This shaft carries the blade of an aluminium saw. Positions run along it from the blade's mid-plane.

- Bearings: 20 mm bore from 8 to 22 mm; 17 mm bore from 66 to 78 mm.
- Blade flange: 20 mm bore, from −5 to 8 mm, with a low key, 6 mm wide and 4 mm high.
- Pulley: 17 mm bore, from 78 to 103 mm, with a 5 mm key. The belt pulls with 400 N at 96 mm.
- 4.3 N·m at 3,290 rpm, clockwise as seen from the blade's end.
- Flange and pulley must each be clamped against the bearing beside them.
- For a blade change the shaft is held still by a 6 mm bar, at 56 mm.
- Oil mist and fine chips at the blade's end.
- Yearly number: 400.

The highest bending stress is where the belt overhangs the small bearing. 400 N at 24 mm from the bearing's middle is 9.6 N·m, and on 17 mm diameter that makes 20 MPa. The end screws load the shaft more, but steadily: an M10 screw of class 8.8, tightened to 49 N·m, pulls with about 24.5 kN, and on the 236 mm² around its hole that makes 104 MPa, about a third of C45's yield point. Plain C45 steel is ample, turned from bar, with the bearing seats finished to 20.01 and 17.01 mm for a light press fit.

Between the bearings the shaft thickens to 27 mm, with a 23 mm step at the small one. These shoulders take the clamping force. The shaft ends at −4 and 102 mm, 1 mm short of flange and pulley, so the end screws press on those parts and not on the shaft.

The pulley's end has an M8 thread. The blade's end has M10, left-handed, because with this rotation a right-hand screw would tend to loosen. Both keyways are open at the ends, so they can be milled in one set-up. A 6.5 mm cross hole through the thick part takes the locking bar.

The model, in OpenSCAD:

```openscad
// Spindle.

$fn = 96;
eps = 0.01;

PITCH = [[8, 1.25], [10, 1.5]];

BOSS_END = 8;
BOSS_TOP = 78;
BEARING_Z = [BOSS_END + 14, BOSS_TOP - 12];
PULLEY_END = 106;

PULLEY_RECESS = PULLEY_END - 3;  // the pulley's bore ends here, and the end screw's washer presses on it
SPINDLE_END = -4;
SPINDLE_TIP = PULLEY_RECESS - 1;
SPINDLE_SEATS = [20.01, 17.01];
SPINDLE_KEYS = [[6, 20, 2.5, -14.2, 6.8], [5, 17, 3, BOSS_TOP + 3, SPINDLE_TIP + 7.5]];  // DIN 6885: width, shaft, depth, from, to

// Threads are plain, at the major diameter; the tap drill goes three pitches further.
module tap(d, depth) {
    pitch = lookup(d, PITCH);
    translate([0, 0, -eps]) cylinder(d = d, h = depth + eps);
    cylinder(d = d - pitch, h = depth + 3 * pitch);
}

module keyway(width, d, depth, start, end) {
    hull()
        for (z = [start + width / 2, end - width / 2])
            translate([d / 2 - depth, 0, z])
                rotate([0, 90, 0])
                    cylinder(d = width, h = depth);
}

edge = 0.5;
profile = [
    [0, SPINDLE_END],
    [19.98 / 2 - edge, SPINDLE_END],
    [19.98 / 2, SPINDLE_END + edge],
    [19.98 / 2, BOSS_END],
    [SPINDLE_SEATS[0] / 2, BOSS_END],
    [SPINDLE_SEATS[0] / 2, BEARING_Z[0]],
    [27 / 2 - edge, BEARING_Z[0]],
    [27 / 2, BEARING_Z[0] + edge],
    [27 / 2, BEARING_Z[1] - 3 - edge],
    [27 / 2 - edge, BEARING_Z[1] - 3],
    [23 / 2, BEARING_Z[1] - 3],
    [23 / 2, BEARING_Z[1] - edge],
    [23 / 2 - edge, BEARING_Z[1]],
    [SPINDLE_SEATS[1] / 2, BEARING_Z[1]],
    [SPINDLE_SEATS[1] / 2, BOSS_TOP],
    [16.98 / 2, BOSS_TOP],
    [16.98 / 2, SPINDLE_TIP - edge],
    [16.98 / 2 - edge, SPINDLE_TIP],
    [0, SPINDLE_TIP],
];

difference() {
    rotate_extrude() polygon(profile);

    // Keyways, open at the shaft's ends
    for (key = SPINDLE_KEYS)
        keyway(key[0], key[1], key[2], key[3], key[4]);

    // Tapped holes in the two ends
    translate([0, 0, SPINDLE_END]) tap(10, 22);
    translate([0, 0, SPINDLE_TIP]) mirror([0, 0, 1]) tap(8, 18);

    // Cross hole for locking the spindle
    translate([0, 0, 56])
        rotate([0, 90, 208])
            cylinder(d = 6.5, h = 2 * 14, center = true);
}
```
